Sheets for the rotor core of an eight-pole servo motor, about 480,000 a year, are stacked into two packs of 30 mm each and pressed on a 36.04 mm shaft seat with a keyway 4 mm wide and 2 mm deep. The seat has a straight knurl, 0.15 mm a side, whose ridges take up the scatter of the punched bores. Eight magnets sit round each pack, each covering 42° with an inner radius of 27.5 mm, and the second row must stand 7.5° round from the first, to smooth the torque. The core passes on up to 12 Nm at speeds up to 4,750 rpm, and one stamping tool has to serve both packs.

The rotor turns with its own field, so its flux hardly changes and 0.5 mm M400-50A is good enough. A progressive die punches holes, bore and blank.

A 3.9 mm tab in the bore enters the keyway by 1.5 mm and clocks the pack. It sits 3.75° beside a pole's centre line. A pack that is turned over therefore puts its poles 3.75° to the other side, which makes the 7.5° step from one tool. At peak the tab would see 12 Nm / 17.25 mm = 700 N along 60 mm of core, even without the press fit.

On the 55 mm rim, eight nibs place the magnets. They are 1.1 mm wide, in gaps of 3° or 1.4 mm, and stand 0.8 mm high. Eight 4.5 mm holes take the stacking pins; they lie on the poles' centre lines, where the flux parts to both sides.

CAD program (CadQuery, mm):

```python
"""Rotor lamination. The nibs on the rim place the magnets. The tab in the bore lies half the skew beside a pole, so a pack that is turned over gives the second row."""

import cadquery as cq

POLES, SKEW = 8, 7.5
ROTOR_SHEET_T = 0.5
CORE_D = 55
CORE_BORE = 36
CORE_HOLE_D, CORE_HOLE_CIRCLE, NIB_W, NIB_H = 4.5, 45, 1.1, 0.8
CORE_KEYWAY_W = 4
TAB_PLAY = 0.1
TAB_H = 1.5
TAB_W, FIRST_POLE = CORE_KEYWAY_W - TAB_PLAY, -SKEW / 2

nibs = (
    cq.Workplane("XY")
    .polarArray(CORE_D / 2, FIRST_POLE + 180 / POLES, 360, POLES)
    .rect(2 * NIB_H, NIB_W)
    .extrude(ROTOR_SHEET_T)
    .edges("|Z")
    .fillet(0.3)
)

tab = (
    cq.Workplane("XY")
    .center(CORE_BORE / 2, 0)
    .rect(2 * TAB_H, TAB_W)
    .extrude(ROTOR_SHEET_T)
    .edges("|Z")
    .fillet(0.3)
)

lamination = (
    cq.Workplane("XY")
    .circle(CORE_D / 2)
    .circle(CORE_BORE / 2)
    .polarArray(CORE_HOLE_CIRCLE / 2, FIRST_POLE, 360, POLES)
    .circle(CORE_HOLE_D / 2)
    .extrude(ROTOR_SHEET_T)
    .union(nibs)
    .union(tab)
)

result = lamination
```
